Design the cover for the right flank of a cat toy car. Measure from the rear axle, and outward from the car's middle plane.

- Two shells leave a slot-ended opening of 54.2 x 25.2 mm. Its end centres lie 2.5 and 31.5 mm ahead of the axle and 4.5 above it. The flank is at 20 mm. Behind the opening's edge, at 18.1, the shells slope away at about 45°; their ribs stand at 16.5.
- The gear cover's 5.4 mm journal comes through on the axle and ends at 20.5. The same cover has a 2.36 mm hole, 2.9 deep, mouth at 18.05, placed 12 mm from the axle, 45° up and forward.
- The wheel's turning skirt, 11.2 mm inside, starts at 21.2; its central boss, 5.5 mm across, starts at 21. Hair must not reach the shaft.

A cat may press with 30 N. Leave a smooth brand field of at least 18 x 5 mm. We need 200,000 a year.

The panel has to sit flush, stay put under a paw and keep hair from the axle, without a screw on show. Injection-moulded ABS does all of it in one piece.

The plate is 1.8 mm thick and 0.1 smaller than the opening all round. Behind the shells it widens into a rim of 13.5 mm end radius, with a 45° bevel that follows their slope. The rim's back lies 0.1 mm from the ribs, so the shells trap it both ways.

A 2.4 mm peg, 2.8 long, presses 0.04 mm tight into the gear cover and holds the panel until the shells close. The journal passes through a 5.6 mm hole.

Round that hole stands a collar 8.8 mm across and 2.4 high. It reaches 1.2 mm into the wheel's skirt, so hair must turn twice to get in.

The brand field is 19 x 6 mm. Slanted grooves 0.15 mm deep cover the rest, but for narrow plain borders.

The part in build123d (millimetres):

```python
"""Right panel. x runs toward the car's tail and y up from the ground, so the rear axle lies at x = 0, y = 18.
z = 0 is the car's middle plane; the panel is drawn outward along +z, then mirrored, so that its outside faces -z."""

import math
from build123d import *

NOSE_X, REAR_X, MID_Z = -31.5, -2.5, 22.5  # centres of the round ends
FLANK = 20
RIB = 1.1
DRAFT = 0.6
GAP = 0.1  # between mouldings that sit in each other
OPENING_R, PANEL_T = 12.6, 1.8
RIM_R, RIM_IN, RIM_Y = 13.5, 11.6, 16.6  # bevelled rim behind the shells
PANEL_PEG_X = 12
PANEL_PEG_D = 2.4
PANEL_PEG_L = 2.8
GROOVE_PITCH, GROOVE_R, GROOVE_DEEP, GROOVE_LEAN, GROOVE_BORDER = 1.6, 0.65, 0.15, 30, 0.7
FIELD_X, FIELD_L, FIELD_H = -28.2, 19, 6  # smooth field on the right panel
COLLAR_D, COLLAR_H = 8.8, 2.4  # keeps hair off the shaft
WHEEL_R = 18
CASE_LEAN = 45
SHAFT_LEAD = 0.3
JOURNAL_D = 5.4
DOWN = (Align.CENTER, Align.CENTER, Align.MAX)
SLOPE = math.tan(math.radians(DRAFT))


def polar(radius, angle, about=(0, 0)):
    return about[0] + radius * math.cos(math.radians(angle)), about[1] + radius * math.sin(math.radians(angle))


def peg(x, y, d, root, tip):
    """A round post or core pin along z: d at its tip, with draft toward its root."""
    long = abs(tip - root)
    return Solid.make_cone(d / 2 + long * SLOPE, d / 2, long, Plane((x, y, root), z_dir=(0, 0, tip - root)))


def drilled(x, y, d, mouth, floor, lead=0.2, slope=0):
    """A hole along z with a lead-in at its mouth."""
    way = math.copysign(1, floor - mouth)
    with BuildPart() as hole:
        with BuildSketch(Plane.XZ):
            Polygon((0, mouth), (d / 2 + lead, mouth), (d / 2, mouth + way * lead), (d / 2 - slope * abs(floor - mouth), floor), (0, floor), align=None)
        revolve(axis=Axis.Z)
    return hole.part.moved(Pos(x, y))


def flank_slot(radius):
    """The outline of a side panel, in side view."""
    with BuildSketch() as slot:
        with Locations(((NOSE_X + REAR_X) / 2, MID_Z)):
            SlotCenterToCenter(REAR_X - NOSE_X, 2 * radius)
    return slot.sketch


def side_panel(smooth):
    """A grooved panel; the grooves spare the outline "smooth"."""
    edge, back = OPENING_R - GAP, FLANK - PANEL_T
    bevel = RIM_R - edge
    with BuildPart() as grooves:
        with Locations(((NOSE_X + REAR_X) / 2, MID_Z, FLANK + GROOVE_R - GROOVE_DEEP)):
            with GridLocations(GROOVE_PITCH, 0, 35, 1):
                with Locations(Rot(0, 0, GROOVE_LEAN)):
                    Cylinder(GROOVE_R, 4 * edge, rotation=(90, 0, 0))
        with BuildSketch(Plane.XY.offset(back)):
            add(flank_slot(edge - GROOVE_BORDER))
            add(smooth, mode=Mode.SUBTRACT)
            with Locations((0, WHEEL_R)):
                Circle(COLLAR_D / 2 + GROOVE_BORDER, mode=Mode.SUBTRACT)
        extrude(amount=PANEL_T + GAP, mode=Mode.INTERSECT)
    with BuildPart() as panel:
        with BuildSketch(Plane.XY.offset(RIM_Y)):
            add(flank_slot(RIM_R))
        extrude(amount=back - GAP - bevel - RIM_Y, taper=DRAFT)
        for rise, taper in ((bevel, 45), (PANEL_T + GAP, DRAFT)):
            extrude(panel.faces().sort_by(Axis.Z)[-1], rise, taper=taper)
        with BuildSketch(Plane.XY.offset(RIM_Y)):
            add(flank_slot(RIM_IN))
        extrude(amount=back - RIM_Y, taper=2, mode=Mode.SUBTRACT)
        add(grooves.part, mode=Mode.SUBTRACT)
        add(peg(0, WHEEL_R, COLLAR_D, FLANK, FLANK + COLLAR_H))
        add(peg(0, WHEEL_R, COLLAR_D - 2 * RIB, FLANK + COLLAR_H, FLANK), mode=Mode.SUBTRACT)
        add(drilled(0, WHEEL_R, JOURNAL_D + 2 * GAP, back, FLANK, 0.4), mode=Mode.SUBTRACT)
        with Locations((*polar(PANEL_PEG_X, 180 - CASE_LEAN, (0, WHEEL_R)), back)):
            Cylinder(PANEL_PEG_D / 2, PANEL_PEG_L, align=DOWN)
        chamfer(panel.faces().sort_by(Axis.Z)[0].edges(), SHAFT_LEAD)
    return panel.part


with BuildSketch() as field:
    with Locations((FIELD_X, MID_Z + 1)):
        RectangleRounded(FIELD_L, FIELD_H, 1)
with BuildPart() as panel:
    add(side_panel(field.sketch))
    mirror(about=Plane.XY, mode=Mode.REPLACE)

result = panel.part
```
